- Mounts a small servo motor in a robot's forearm so that its toothed belt can be tightened.
- Motor (datum: its axis): 40 mm square, pilot 30 mm and 2.5 mm high, clearance holes for M4 on 46 at the corners. It hangs through a window 48 mm wide.
- Forearm: a flat pad with two M4 threads 60 mm apart, one on each side of the motor, in line with the forearm. The belt runs about that way.
- Bosses of 12 mm diameter stand 28 mm to one side of the axis in one place, 29 mm to the other side in the second, and 25 mm above it.
- Belt pull up to about 100 N.
- 600 a year; both places should take the same piece.

The belt needs a slide, and two slots give one without further pieces. Each lets an M4 screw move 3 mm along the forearm, nearly in line with the belt.

I laser cut the plate from 4 mm S235 and tap it for two M4 motor screws on one diagonal. At 100 N two are enough, and their heads stay on the motor's side, away from the pulley. The middle hole is 30.3 mm, so the pilot centres the motor within 0.15 mm and catches the belt's pull if the screws should slip.

The plate is 74 x 42 mm. A plain rectangle would reach 21 mm above the axis and run into the 12 mm bosses, whose lower edges are at 19 mm. The ends therefore taper to 16 mm high. Tapering all four corners lets one piece serve both places. It is tumbled and zinc plated.

The part in build123d (millimetres):

```python
"""Motor plate."""

import math
from types import SimpleNamespace as Sizes
from build123d import *

CLEAR = {2: 2.4, 3: 3.4, 4: 4.5, 5: 5.5, 6: 6.6, 8: 9, 10: 11, 12: 13.5}
SMALL = Sizes(side=40, corner=54, flange=5, notch=7.6, pilot=30, pilot_h=2.5, pcd=46, screw=4, stator=68, brake=30, cap=38, cap_l=24, shaft=8, shaft_l=25, key=0, end_screw=0, rotor=18, sockets=((0, -90), (0, -106)), lead=0)
MOTOR_PLATE = (74, 42, 4)
MOTOR_PLATE_SLOTS = 60


def rod(d, z0, z1, mode=Mode.ADD):
    """A cylinder from z0 to z1 at each current location."""
    with Locations((0, 0, (z0 + z1) / 2)):
        Cylinder(d / 2, abs(z1 - z0), mode=mode)


def bore(d, z0, z1):
    rod(d, z0, z1, Mode.SUBTRACT)


def circle(pcd, count, start=None):
    """Points of a bolt circle; they straddle the axes unless a start is given."""
    start = 180 / count if start is None else start
    return [polar(pcd / 2, start + 360 * k / count) for k in range(count)]


def polar(r, angle):
    return r * math.cos(math.radians(angle)), r * math.sin(math.radians(angle))


MOTOR_PLATE_SCREWS = circle(SMALL.pcd, 2, 45)

with BuildPart() as plate:
    with BuildSketch() as outline:
        half = [(MOTOR_PLATE[0] / 2, -8), (MOTOR_PLATE[0] / 2, 8), (20, MOTOR_PLATE[1] / 2), (-20, MOTOR_PLATE[1] / 2)]
        Polygon(*half, *[(-x, -y) for x, y in half], align=None)
        fillet(outline.vertices(), 3)
        Circle(SMALL.pilot / 2 + 0.15, mode=Mode.SUBTRACT)
        with Locations((MOTOR_PLATE_SLOTS / 2, 0), (-MOTOR_PLATE_SLOTS / 2, 0)):
            SlotCenterToCenter(3, CLEAR[4], mode=Mode.SUBTRACT)  # to tension the belt
    extrude(amount=MOTOR_PLATE[2])
    with Locations(*MOTOR_PLATE_SCREWS):
        bore(SMALL.screw, 0, MOTOR_PLATE[2])

result = plate.part
```
